We need the part that takes torque from a reducer to an arm: 6 N m rated, 10 N m peak, reversing, over 90 degrees of travel. Use the drive axis and the arm's side face as datum, with 0 degrees pointing along the arm.

The reducer's output flange, 24 mm across, is 7 mm from that face. It has M4 threads on an 18 mm circle at 90, 210 and 330 degrees, for M4 x 10 cap screws, and a 3 mm dowel hole at 30 degrees. The arm is 12 mm thick, with an M5 bolt 32.5 mm from the axis and 4 mm pins at 23.5 and 41.5 that stand out 2.5 mm. A shaft with a 7.525 mm neck, 6.5 long, is pressed in on the axis. A fixed post is close by on the arm's side, so nothing may stand proud of the face. Dry cell, 600 pieces yearly.

Flange and arm are 7 mm apart, so the part is a thin blade that grows into a hub, in one piece with no joint between. The hub is 28 mm across and 7 mm thick. The M4 heads sink 4.2 mm into the face on the arm, which leaves 2.8 mm to clamp and nothing proud.

The blade is 2.5 mm thick, as far as the pins reach. It tapers from the hub to the arm's 12 mm. Even if the whole 10 N m reached the section through the bolt hole, it would see 10,000 / 54 mm3 = 185 MPa, well within quenched and tempered 42CrMo4.

Blade, hub and fitting holes are milled in one set-up, so pins, bore and dowel agree; both faces are then ground parallel. The bore is 7.5 mm and the dowel hole 2.98 mm, both for press fits.

The part in FreeCAD (millimetres):

```python
"""Drive plate. Blade and hub in one. The heads of the output screws are sunk in the face that lies on the arm, at z = 0."""

import math
import FreeCAD as App
import Part
from FreeCAD import Vector

CLEAR = {2: 2.4, 3: 3.4, 4: 4.5, 5: 5.5}
LEAD_IN = 0.3
ARM_IN, ARM_W, ARM_T = 38, 15, 12
ARM_OUT = ARM_IN + ARM_W
FORK_BOLT = 32.5
FORK_PIN_D = 4
FORK_PIN_STEP = 9
FORK_PINS = (FORK_BOLT - FORK_PIN_STEP, FORK_BOLT + FORK_PIN_STEP)
FORK_END = 45
FORK_CORNER = 1
DRIVE_T, DRIVE_EYE_R, DRIVE_NECK, DRIVE_BLEND = 2.5, 14, 30, 10
DOWEL_D = 3
PIN_PRESS = 0.02  # a dowel's tight hole is reamed this much under size, its other hole H7
DRIVE_BORE = 7.5
OUTPUT_FACE = 60
OUTPUT_PCD = 18
OUTPUT_SCREWS, OUTPUT_DOWEL = (90, 210, 330), 30  # directions from the arm
DRIVE_HUB_T = OUTPUT_FACE - ARM_OUT  # the drive plate's eye is a hub that lies on the output flange
COUNTERBORE = {3: (6, 3.2), 4: (7.5, 4.2), 5: (9, 5.1)}  # diameter, depth


def polar(r, angle):
    return r * math.cos(math.radians(angle)), r * math.sin(math.radians(angle))


def fork(eye_r, neck, blend, thickness, eye_t):
    """A fork plate along +x: a round eye at the pivot that tapers to the arm's thickness at the neck."""
    half = ARM_T / 2
    touch = math.degrees(math.atan2(half, neck) + math.acos(eye_r / math.hypot(neck, half)))
    upper, lower = polar(eye_r, touch), polar(eye_r, -touch)
    points = [lower, (neck, -half), (FORK_END, -half), (FORK_END, half), (neck, half), upper, lower]
    outline = Part.makePolygon([Vector(x, y, 0) for x, y in points])
    blade = Part.Face(outline).extrude(Vector(0, 0, thickness))

    def upright_edges(x):
        return [e for e in blade.Edges
                if abs(e.CenterOfMass.x - x) < 0.1 and abs(e.CenterOfMass.z - thickness / 2) < 0.01]

    blade = blade.makeFillet(FORK_CORNER, upright_edges(FORK_END))
    blade = blade.makeFillet(blend, upright_edges(neck))
    eye = Part.makeCylinder(eye_r, eye_t)
    return eye.fuse(blade).removeSplitter()


def arm_holes():
    """(diameter, place, reamed) of the holes that hold a plate to its arm."""
    return [(CLEAR[5], (FORK_BOLT, 0), False), *((FORK_PIN_D, (x, 0), True) for x in FORK_PINS)]


OUTPUT_HOLES, OUTPUT_PIN = [polar(OUTPUT_PCD / 2, a) for a in OUTPUT_SCREWS], polar(OUTPUT_PCD / 2, OUTPUT_DOWEL)


def drill(d, place):
    return Part.makeCylinder(d / 2, DRIVE_HUB_T + 2, Vector(*place, -1))


def lead_in(d, place, top):
    return Part.makeCone(d / 2, d / 2 + LEAD_IN, LEAD_IN, Vector(*place, top - LEAD_IN))


plate = fork(DRIVE_EYE_R, DRIVE_NECK, DRIVE_BLEND, DRIVE_T, DRIVE_HUB_T)

for d, place, reamed in arm_holes():
    plate = plate.cut(drill(d, place))
    if reamed:
        plate = plate.cut(lead_in(d, place, DRIVE_T))

for d, place in ((DRIVE_BORE, (0, 0)), (DOWEL_D - PIN_PRESS, OUTPUT_PIN)):
    plate = plate.cut(drill(d, place))
    plate = plate.cut(lead_in(d, place, DRIVE_HUB_T))

for at in OUTPUT_HOLES:
    plate = plate.cut(drill(CLEAR[4], at))
    plate = plate.cut(Part.makeCylinder(COUNTERBORE[4][0] / 2, COUNTERBORE[4][1], Vector(*at, 0)))

result = plate
Part.show(result)
```
